- Sealed chamber of a tissue processor; its floor is the seat of a rotary valve. 600 a year.
- Datum: centre of the inside floor; y back, z up, mm.
- Inside: baskets 183 across, up to z 198; a seal ring 190.8 across, 12 high, sealing to floor and wall; a 38 shaft on the axis; a 7 post at (0, 54), both through the floor.
- Below: 20 hoses of 7 bore, every 18° on radius 74; a thrust plate at z -14, pressing up with 2.1 kN; M5 motor screws at (±37, ±37).
- Rear, sealing at y 124: M12 x 1 sensors at z 79, 133, 187, 210; M10 x 1 at 42; an air hose at 232.
- Top: face tilted 10° forward, z 235 at the axis, for a 256-wide lid; 4 mm hinge pins at y 140, z 271; latch bolt 18 wide.
- Supports: 6.3 tapping screws at x ±118, y -70 and 55, z 185.
- 0.35 bar vacuum, 65 °C; formalin, ethanol, xylene, wax.

Some thirty connections settle the process: welded one by one they would cost more than the chamber. I mould them in one shot from PPS with 40% glass, which resists all four liquids at 65 °C.

The wall is 4 mm with 1° of draft, and the bore 192 mm at the floor. Hose nipples of 8.6 mm are moulded on, so the 7 mm hoses grip by stretching. Between the ports 20 ribs, 2.4 mm thick to avoid sink marks, run down to z -14 and spread the thrust plate's load.

A moulded floor isn't flat enough to seal. It is cut to a 189 mm face, which runs out in the round corner, and the ports are bored to 6 mm with a chamfered mouth.

The tilted top panel has a rim round the lid, with hinge lugs behind and a blind pocket for the bolt in front, so drips stay on the panel.

CAD program (CadQuery, mm):

```python
"""Vessel."""

import cadquery as cq
from math import atan2, cos, degrees, hypot, radians, sin, sqrt, tan

LEFT = (-1, 0, 0)
RIGHT = (1, 0, 0)
FORE = (0, -1, 0)
UP = (0, 0, 1)
BORE, DEPTH, WALL, DRAFT, SLOPE, FLOOR_STOCK = 192, 235, 4, 1, 10, 0.3
ROOT_R = WALL / 2  # of the vessel's inside corners
PANEL = cq.Plane((0, 0, DEPTH), RIGHT, (0, -sin(radians(SLOPE)), cos(radians(SLOPE))))
RIM, RIM_T, RIM_H, FLANGE = (131, -150.5, 148), 4, 14, 12  # half width, front, rear
ARC_CENTRE = 57
PORT_R, PORT_D, PORT_MOUTH, PORT_COUNT, BOSS_Z, VALVE_FACE_D = 74, 6, 6.6, 20, -14, BORE - 3
NIPPLE_D, NIPPLE_L, RIB_T = 8.6, 20, 2.4  # the moulded hose nipples and the floor's ribs
PORTS = [(PORT_R * cos(radians(360 * k / PORT_COUNT)), PORT_R * sin(radians(360 * k / PORT_COUNT))) for k in range(PORT_COUNT)]
WALL_Y, PROBE_Z, LEVELS, AIR_Z = 124, 42, (79, 133, 187, 210), 232
WALL_PORTS = [*[(z, 12) for z in LEVELS], (PROBE_Z, 10)]
MOUNTS, MOUNT_Z = [(x, y) for x in (-118, 118) for y in (-70, 55)], 185
PILLARS = [(x, y) for x in (-37, 37) for y in (-37, 37)]
POST_AT, POST_D = (0, 54), 7
HINGE_V = 144
HINGE_W = 11
PIN_L = 32
KNUCKLE_T = 2.8
KNUCKLE_PITCH = 7
HINGE_LUG_T, PIN_HOLE = 2.7, 4.1  # the lugs leave the cast knuckles 0.75 a flank
KNUCKLES = [side * (125.5 - KNUCKLE_PITCH * k) for side in (-1, 1) for k in range(4)]
PIN_START = KNUCKLES[4] + KNUCKLE_T / 2 - PIN_L
HINGE = PANEL.toWorldCoords((0, HINGE_V, HINGE_W))
BOLT_W = 18
BOLT_V = (-154, -133)
BOLT_Z = (4.2, 9.2)
RAMP_ANGLE = 30
JOURNAL_D = 38


def pegs(points, d, length, axis=UP, draft=0):
    """Cylinders that start at the points and run along the axis; with draft they widen that way."""
    solids = []
    for p in points:
        at, way = cq.Vector(p), cq.Vector(axis)
        if draft:
            solids.append(cq.Solid.makeCone(d / 2, d / 2 + length * tan(radians(draft)), length, at, way))
        else:
            solids.append(cq.Solid.makeCylinder(d / 2, length, at, way))
    return cq.Workplane("XY").newObject(solids)


def joined(body, tool, radius):
    """The body with the tool fused on, and the edges where the two meet rounded."""
    old = cq.Compound.makeCompound(body.edges().vals() + tool.edges().vals())

    def is_new(edge):
        return cq.Vertex.makeVertex(*edge.positionAt(0.5).toTuple()).distance(old) > 0.01

    return body.union(tool).edges().filter(is_new).fillet(radius)


def lid_outline(size, grow, z):
    """The outline that lid, rim and top panel share: straight sides and back, and a round front."""
    half, front, rear = size[0] + grow, size[1] - grow, size[2] + grow
    side = ARC_CENTRE - sqrt((ARC_CENTRE - front) ** 2 - half**2)
    return (
        cq.Workplane("XY", origin=(0, 0, z))
        .moveTo(half, side)
        .lineTo(half, rear)
        .lineTo(-half, rear)
        .lineTo(-half, side)
        .threePointArc((0, front), (half, side))
        .close()
    )


def lid_block(size, grow, z0, z1, draft=DRAFT):
    """The lid's outline at z0 drawn to z1, narrowing by the draft."""
    outline = lid_outline(size, grow, z0)
    if draft > 0:
        return outline.extrude(z1 - z0, taper=draft)
    end = lid_outline(size, grow - (z1 - z0) * tan(radians(draft)), z1)  # a loft keeps the corners sharp as they widen
    return cq.Workplane(obj=cq.Solid.makeLoft([outline.val(), end.val()]))


def oblong(w, h, at, z0, z1, draft=0.5):
    """A rectangle at z0 drawn to z1, narrowing by the draft."""
    outline = cq.Workplane("XY", origin=(*at, z0)).rect(w, h)
    if draft > 0 and z1 > z0:
        return outline.extrude(z1 - z0, taper=draft)
    inset = 2 * abs(z1 - z0) * tan(radians(draft))
    end = cq.Workplane("XY", origin=(*at, z1)).rect(w - inset, h - inset)
    return cq.Workplane(obj=cq.Solid.makeLoft([outline.val(), end.val()]))


def layer(w0, w1):
    """All that lies between two heights over the vessel's top panel."""
    return cq.Workplane(PANEL).workplane(offset=w0).box(800, 800, w1 - w0, centered=(True, True, False))


def bore_cone(wall, floor):
    return (
        cq.Workplane("XZ")
        .polyline([(0, floor), (BORE / 2 + wall, floor), (BORE / 2 + wall + 300 * tan(radians(DRAFT)), 300), (0, 300)])
        .close()
        .revolve(360, (0, 0, 0), (0, 1, 0))
        .edges("<Z")
        .fillet(ROOT_R + wall)
    )


def catch_pocket():
    """The blind pocket in the front rim into which the latch bolt shoots; drips stay on the panel."""
    top = BOLT_Z[1] + 0.1
    sections = [
        cq.Workplane("XZ", origin=(0, v, (floor + top) / 2)).rect(wide, top - floor).val()
        for v, wide, floor in ((BOLT_V[0] - 0.3, BOLT_W + 4, BOLT_Z[0]), (BOLT_V[0] + 6, BOLT_W + 4.5, BOLT_Z[0] - 1.4))
    ]
    return cq.Workplane(obj=cq.Solid.makeLoft(sections).moved(cq.Location(PANEL)))


def catch_lead():
    """The chamfer on the rim down which the bolt's ramp slides."""
    half = BOLT_W / 2 + 2
    lead = (
        cq.Workplane("YZ", origin=(-half, BOLT_V[0] + 0.6, RIM_H + 1))
        .polyline([(0, 0), (4, -4 / tan(radians(RAMP_ANGLE))), (6, 0)])
        .close()
        .extrude(2 * half)
    )
    return cq.Workplane(obj=lead.val().moved(cq.Location(PANEL)))


def vessel_moulding():
    """The vessel before its valve face, ports, threads and the holes for shaft, post and hinge pins are cut."""
    r = BORE / 2 + WALL
    body = bore_cone(WALL, -WALL)
    for places, d in ((PORTS, 12), (PILLARS, 11), ([(0, 0)], JOURNAL_D + 7)):
        body = joined(body, pegs([(*at, BOSS_Z) for at in places], d, -BOSS_Z - 1, draft=DRAFT), ROOT_R)
    for z, d in [*[(z, d + 5.5) for z, d in WALL_PORTS], (AIR_Z, NIPPLE_D)]:
        body = joined(body, pegs([(0, WALL_Y, z)], d, WALL_Y - BORE / 2, FORE, draft=0.5), ROOT_R)
    body = body.union(pegs([(*at, MOUNT_Z) for at in MOUNTS], 12.6, 80, draft=0.5))
    body = body.intersect(layer(-300, -1))
    body = joined(body, lid_block(RIM, FLANGE, 195, 280, -DRAFT).intersect(layer(-WALL, 0)), ROOT_R)
    rim = lid_block(RIM, RIM_T + 0.8, 205, 290, 0.5).cut(lid_block(RIM, -0.2, 205, 290, -0.5))
    body = joined(body, rim.intersect(layer(-1, RIM_H)), ROOT_R / 2)  # as at a rib's root, so that the panel doesn't sink under the rim
    body = body.union(oblong(BOLT_W + 10, 4, (0, RIM[1] - 3.4), 205, 230).intersect(layer(-1, RIM_H - 2)))  # backs the catch
    for x, y in MOUNTS:
        web = oblong(hypot(x, y) - r, RIB_T, ((hypot(x, y) + r) / 2, 0), MOUNT_Z + 3, 265, -0.5)
        body = body.union(web.rotate((0, 0, 0), (0, 0, 1), degrees(atan2(y, x))).intersect(layer(-300, -1)))
    for u in KNUCKLES:
        at = (u - KNUCKLE_PITCH / 2 * (1 if u > 0 else -1), HINGE.y + 3)
        lug = oblong(HINGE_LUG_T, 15, at, HINGE.z - 14, HINGE.z + 4.5)
        body = body.union(lug.intersect(layer(-1, 30)))
    body = body.union(pegs([(*at, BOSS_Z - NIPPLE_L) for at in PORTS], NIPPLE_D, NIPPLE_L - BOSS_Z - 1, draft=0.5))
    rib = oblong(r - 3.5 - (JOURNAL_D + 4) / 2, RIB_T, (0, 0), 1 - WALL, BOSS_Z).val()
    ribs = (  # ribs bear the thrust plate's push
        cq.Workplane("XY")
        .polarArray((JOURNAL_D + 4 + 2 * (r - 3.5)) / 4, 180 / PORT_COUNT, 360, PORT_COUNT)
        .eachpoint(lambda loc: rib.moved(loc))
    )
    body = body.union(ribs)
    for z, d in WALL_PORTS:
        body = body.cut(pegs([(0, WALL_Y, z)], d - 1.5, WALL_Y - BORE / 2 - z * tan(radians(DRAFT)) - 3, FORE, -0.5))
    body = body.cut(bore_cone(0, FLOOR_STOCK)).cut(catch_pocket()).cut(catch_lead())
    body = body.cut(pegs([(0, WALL_Y, AIR_Z)], PORT_D - 0.5, WALL_Y - r - 4, FORE, -0.5))
    for places, z, d in ((PORTS, BOSS_Z - NIPPLE_L, PORT_D - 0.5), (PILLARS, BOSS_Z, 3.8), ([(0, 0)], BOSS_Z, JOURNAL_D - 0.5)):
        body = body.cut(pegs([(*at, z) for at in places], d, -z - WALL, draft=-0.5))
    for x, y in MOUNTS:
        body = body.cut(pegs([(x, y, MOUNT_Z)], 5.4, round(DEPTH + y * tan(radians(SLOPE)) - MOUNT_Z - WALL), draft=-0.5))
    return body


vessel = (
    vessel_moulding()
    .cut(pegs([(0, 0, 0)], VALVE_FACE_D, 1))
    .copyWorkplane(cq.Workplane("XY"))
    .pushPoints(PORTS)
    .cskHole(PORT_D, PORT_MOUTH, 90, depth=40)
    .pushPoints(PILLARS)
    .hole(5)  # M5
    .pushPoints([POST_AT])
    .hole(POST_D + 0.2)
    .pushPoints([(0, 0)])
    .hole(JOURNAL_D + 0.3)
)
for z, d in [*WALL_PORTS, (AIR_Z, PORT_D)]:
    vessel = vessel.cut(pegs([(0, WALL_Y, z)], d, WALL_Y - BORE / 2 + 3, FORE))
for way in (LEFT, RIGHT):
    vessel = vessel.cut(pegs([HINGE + cq.Vector(way) * PIN_START], PIN_HOLE, PIN_L + 13, way))

result = vessel
```
